- Closes the opening in a mobile robot's deck and carries the experiment on top.
- Datum: middle of the opening; x to the robot's left, y to the rear.
- Deck: opening 338 mm square. A ledge round it, 365.2 mm square with R20.6 corners, can be cut to any depth up to 6 mm. Eight M3 threads in the ledge at (±175.5, ±110) and (±110, ±175.5).
- The top must be flush, with no screw heads standing up.
- Payload: 20 kg, up to 200 x 300 mm, centred at (-40, -14). Four M6 screws on 180 (x) by 270 (y), driven from above with no access below.
- Two 4.5 mm leads with plugs pass at (120, 86) through a snap bushing for a 20 mm hole in 3 mm panel.
- Sag under 3 mm, even with 200 N at one point.
- Indoors, dry. 20 a year.

The bushing wants a 3 mm panel, and that also meets the sag limit. A 3.04 mm aluminium sheet on a 338 mm square opening, with 200 N in the middle, sags 0.0116 x 200 x 338²/180,000 = 1.5 mm.

The blank is laser-cut from 5052-H32, 364 mm square with R20 corners, which leaves 0.6 mm of play all round in the ledge. The eight rim holes are countersunk 1.66 mm deep for M3 heads, so the top stays flat and the sheet keeps metal under each head.

Three millimetres is too thin for a good M6 thread, and nobody can hold a nut underneath. The four payload holes are therefore 8.7 mm, for clinch nuts pressed in from below. A 20 mm hole takes the bushing. Powder coat finishes it.

The model, in build123d:

```python
"""Hatch. The origin lies 34 mm in front of the opening's middle, so each y here is the brief's y plus 34; the underside is on z = 0."""

from build123d import *

SHEET = 3.04
CLEAR = {3: 3.4, 4: 4.5, 5: 5.5, 6: 6.6}
SUNK = {3: 6.72, 5: 11.2}  # ISO 10642 heads
CLINCH_HOLE = {3: 4.2, 4: 5.4, 6: 8.7}
GROMMET_HOLE = 20
HATCH_W = 364
HATCH_L = 364
HATCH_Y = 34
HATCH_R = 20
HATCH_HOLES = [(x, HATCH_Y + y) for a in (1, -1) for b in (1, -1) for x, y in ((a * (HATCH_W / 2 - 6.5), b * 110), (a * 110, b * (HATCH_L / 2 - 6.5)))]
HATCH_GROMMET = (120, 120)
LOAD_AT, LOAD_PITCH = (-40, 20), (180, 270)  # four M6 nuts for a payload of 200 x 300, which stands clear of the two leads and their grommet
UP = (0, 0, 1)
UNDER = (Align.CENTER, Align.CENTER, Align.MAX)


def facing(point, way):
    """A place whose z axis points the given way."""
    return Plane(point, z_dir=way).location


def level(points, z, way=UP):
    return [facing((x, y, z), way) for x, y in points]


def grid(pitch, middle=(0, 0)):
    return [(middle[0] + a * pitch[0] / 2, middle[1] + b * pitch[1] / 2) for a in (1, -1) for b in (1, -1)]


def sunk_hole(m, depth):
    Cylinder(CLEAR[m] / 2, depth, align=UNDER, mode=Mode.SUBTRACT)
    Cone(CLEAR[m] / 2, SUNK[m] / 2, (SUNK[m] - CLEAR[m]) / 2, align=UNDER, mode=Mode.SUBTRACT)


LOAD_HOLES = grid(LOAD_PITCH, LOAD_AT)

with BuildPart() as hatch:
    with BuildSketch():
        with Locations((0, HATCH_Y)):
            RectangleRounded(HATCH_W, HATCH_L, HATCH_R)
        with Locations(HATCH_GROMMET):
            Circle(GROMMET_HOLE / 2, mode=Mode.SUBTRACT)
        with Locations(*LOAD_HOLES):
            Circle(CLINCH_HOLE[6] / 2, mode=Mode.SUBTRACT)
    extrude(amount=SHEET)
    with Locations(*level(HATCH_HOLES, SHEET)):
        sunk_hole(3, SHEET)

result = hatch.part
```
